Something has to hold a drone's rotor down on its bearings. The 20 mm shaft ends 0.5 mm inside the lower bearing and has an M6 thread in its end. Your part goes under that bearing and is pulled up by an M6 button-head screw, head 10.5 mm across, with about 5 kN.

It must press only the bearing's inner ring, which is 20 mm inside and 27 outside. The seal and outer ring beside it stand still while the part turns at up to 2700 rpm. All of the rotor's lift, up to 746 N, passes through it.

There is 13 mm of free height under the bearing, and the screw's head needs some of that. Damp air and spray reach the place. Quantity: 12,000 a year.

This is a thick washer, and its thickness is the only real question. The screw's head pushes with its rim, at 5.25 mm radius, and the bearing ring resists at about 11.5 mm, so the disc wants to dish.

Across a diameter the bending is 5000 N x 6.25 mm / π = 9.9 N m. At 4 mm thick, with a 6.6 mm hole, the section gives 52 mm³ and the stress is 192 MPa. An ordinary 1.6 mm washer would see six times that and bend up into the gap.

The outside is 26 mm, so it overlaps the inner ring by 3 mm all round and stays 0.5 mm inside its edge, clear of the seal. The 0.5 mm that the shaft stands back ensures that the screw clamps the bearing and not the shaft's end.

I turn it from 303 stainless bar, which cuts freely and needs no coating that could flake into a bearing.

The part in CadQuery (millimetres):

```python
"""Shaft washer."""

import cadquery as cq

CLEAR = {3: 3.4, 4: 4.5, 5: 5.5, 6: 6.6, 8: 8.5}


def ring(outside, bore, high):
    return cq.Workplane("XY").circle(outside / 2).circle(bore / 2).extrude(high)


SHAFT_WASHER = (26, CLEAR[6], 4)

result = ring(*SHAFT_WASHER)
```
